- Outer skin for the rear half of an indoor mobile robot, removed endways for service.
- Datum: floor, midway between the drive wheels; x aft, y right, z up. The front half ends at x = -1.
- Deck: 3 thick, top at z = 395, edges at y = ±207 and x = 347. Its corners run from R47 through a 33° flat into R167. It rests on the top frame, and the skin locks it down: catches hang under it at x = 205, y = ±175, each with a 16 mm neck and a 30 mm head that starts 2.7 below the deck.
- Top frame: leaves 2.5 under the deck outside y = ±184; 4 mm pins stand there at x = 16, y = ±198.
- Frame faces at y = ±208 with M5 threads at x = 127, z = 55.
- Frame edges that take kicks stand 1 inside the deck's outline: at z = 25 to 30 across the end within y = ±64, and at z = 100 to 104 from y = ±60 round the corners to y = ±193.
- A laser scanner at x = 290 looks out at z = 130 to 170, from x = 113 round the end.
- Round lamps, 38 across, at x = 0, z = 340 on both sides.
- A 27 mm charging plug enters on the right at x = 90, z = 320.
- Floor clearance: at least 15. Volume: 200 a year.

Two bend radii, straight sides and 200 a year point to sheet: 2 mm 5052-H32, laser-cut, folded, rolled and powder coated. The outside follows the deck at 3 mm, which leaves a 1 mm gap round its end.

Along the straight sides the top folds inward as a 24 mm flange that slides under the deck. Its edge, at y = ±186, reaches 4 mm over the heads of the catches and so locks the deck. It stops at x = 231, before the corner bend begins, with a relief cut after it. Round the end the skin rises to z = 395 and frames the deck.

Slots 5 mm wide, open at the seam and flared, run onto the frame's pins and hold the flanges in. That leaves one M5 screw a side, in a 6.6 mm hole so that the seam can be evened out.

The scanner slot is 40 mm high with R11 corners. It cuts right round the end, so the lower band hangs from the sides and relies on the frame behind it in a kick. The charging port is 34 mm, and the lower edge stands at z = 20.

CAD program (build123d, mm):

```python
"""Rear shell: the rear half of the body's skin, with the port for a hand charger."""

import math
from build123d import *

LENGTH, DECK_TOP, SKIRT = 700, 395, 20
WIDTH = 420
SIDE_HALF, CORNER_ANGLE, TIGHT_R, WIDE_R = 255, 33, 50, 170  # each corner: a tight bend, a short flat, a wide bend
SHELL_T, SEAM = 2, 2
SLOT_Z, SLOT_H, SLOT_END, SLOT_R = 150, 40, 113, 11
FLANGE_END, FLANGE_W, RELIEF = 231, 24, 2
FLANGE_LEAD = 4
SHELL_SCREW_X, SHELL_SCREW_Z = 127, 55
GUIDE_X, GUIDE_Y, GUIDE_SLOT, GUIDE_LEAD = 16, 198, 5, 3  # pins that hold the flanges in at the seam
CHARGE_PORT, CHARGE_PORT_D = (90, 320), 34  # x, z: a hand charger plugs in through the right side of the rear shell
DECK_T = 3
DECK_Z = DECK_TOP - DECK_T
CLEAR = {3: 3.4, 4: 4.5, 5: 5.5, 6: 6.6, 8: 9}
DOWEL_D = 4
LAMP_Z = 340
LAMP_NOTCH = 41
AFT = (1, 0, 0)
BOTH = (-1, 1)


def outline(points, radius=0, plane=Plane.XY):
    """A polygon with rounded corners."""
    with BuildSketch(plane) as shape:
        Polygon(*points, align=None)
        if radius:
            fillet(shape.vertices(), radius)
    return shape.sketch


def mirrored(half):
    """A closed outline from its half on the +y side."""
    return [(x, -y) for x, y in half] + half[::-1]


def folded(points, t, plane):
    """The section of a folded sheet about its mid-line; the inside radius is one thickness."""
    with BuildSketch(plane) as strip:
        with BuildLine():
            FilletPolyline(*points, radius=1.5 * t)
        trace(line_width=t)
    return strip.sketch


def plan(inset):
    """The body's outline seen from above, drawn in by inset."""
    end_half = WIDTH / 2 - (LENGTH / 2 - SIDE_HALF) * math.tan(math.radians(CORNER_ANGLE))
    half = [(-LENGTH / 2, end_half), (-SIDE_HALF, WIDTH / 2), (SIDE_HALF, WIDTH / 2), (LENGTH / 2, end_half)]
    with BuildSketch() as shape:
        Polygon(*mirrored(half), align=None)
        fillet([v for v in shape.vertices() if abs(v.X) < SIDE_HALF + 1], TIGHT_R)
        fillet([v for v in shape.vertices() if abs(v.X) > LENGTH / 2 - 0.01], WIDE_R)
        if inset:
            offset(amount=-inset)
    return shape.sketch


def block(x0, x1, y0, y1, z0, z1, mode=Mode.ADD):
    with Locations(((x0 + x1) / 2, (y0 + y1) / 2, (z0 + z1) / 2)):
        Box(abs(x1 - x0), abs(y1 - y0), abs(z1 - z0), mode=mode)


def holes(plane, points, d, depth=LENGTH):
    with Locations(plane), Locations(*points):
        Hole(d / 2, depth)


def pierce(sketch):
    """Cuts a sketch right through the piece."""
    extrude(sketch, amount=LENGTH, both=True, mode=Mode.SUBTRACT)


def windows(plane, points, length, width, radius=0):
    with BuildSketch(plane) as shape:
        with Locations(*points):
            if radius >= min(length, width) / 2:
                SlotOverall(max(length, width), min(length, width), rotation=90 * (width > length))
            elif radius:
                RectangleRounded(length, width, radius)
            else:
                Rectangle(length, width)
    return shape.sketch


def make_shell():
    """Half of the body, from the seam round the +x end."""
    side, bend_z = WIDTH / 2 - SHELL_T / 2, DECK_Z - 2 * SHELL_T
    with BuildPart() as shell:
        with BuildSketch(Plane.XY.offset(SKIRT)):
            add(plan(0))
            add(plan(SHELL_T), mode=Mode.SUBTRACT)
            with Locations((SEAM / 2, 0)):
                Rectangle(LENGTH, LENGTH, align=(Align.MAX, Align.CENTER), mode=Mode.SUBTRACT)
        extrude(amount=DECK_TOP - SKIRT)
        # Inward flanges that slide under the deck, each ending at a bend relief
        block(0, FLANGE_END + RELIEF, -WIDTH, WIDTH, bend_z - SHELL_T / 2, DECK_TOP, Mode.SUBTRACT)
        for s in BOTH:
            path = [(s * side, bend_z - SHELL_T), (s * side, DECK_Z - SHELL_T / 2), (s * (WIDTH / 2 - FLANGE_W), DECK_Z - SHELL_T / 2)]
            extrude(folded(path, SHELL_T, Plane.YZ.offset(SEAM / 2)), amount=FLANGE_END - SEAM / 2, dir=AFT)
        pierce(windows(Plane.XY, [(0, s * GUIDE_Y) for s in BOTH], 2 * (GUIDE_X + DOWEL_D), GUIDE_SLOT, GUIDE_SLOT / 2))
        for s in BOTH:
            mouth = GUIDE_SLOT / 2 + GUIDE_LEAD
            pierce(outline([(SEAM / 2, s * GUIDE_Y - mouth), (SEAM / 2 + 2 * mouth, s * GUIDE_Y), (SEAM / 2, s * GUIDE_Y + mouth)]))
            tip = WIDTH / 2 - FLANGE_W
            pierce(outline([(SEAM / 2, s * tip), (SEAM / 2 + FLANGE_LEAD, s * tip), (SEAM / 2, s * (tip + FLANGE_LEAD))]))
        pierce(windows(Plane.XZ, [(SLOT_END + LENGTH / 2, SLOT_Z)], LENGTH, SLOT_H, SLOT_R))
        holes(Plane.XZ, [(0, LAMP_Z)], LAMP_NOTCH)
        holes(Plane.XZ, [(SHELL_SCREW_X, SHELL_SCREW_Z)], CLEAR[6])  # M5, with room to even out the seam
    return shell.part


with BuildPart() as shell:
    add(make_shell())
    holes(Plane.XZ.offset(-WIDTH / 2), [CHARGE_PORT], CHARGE_PORT_D, 2 * SHELL_T)

result = shell.part
```
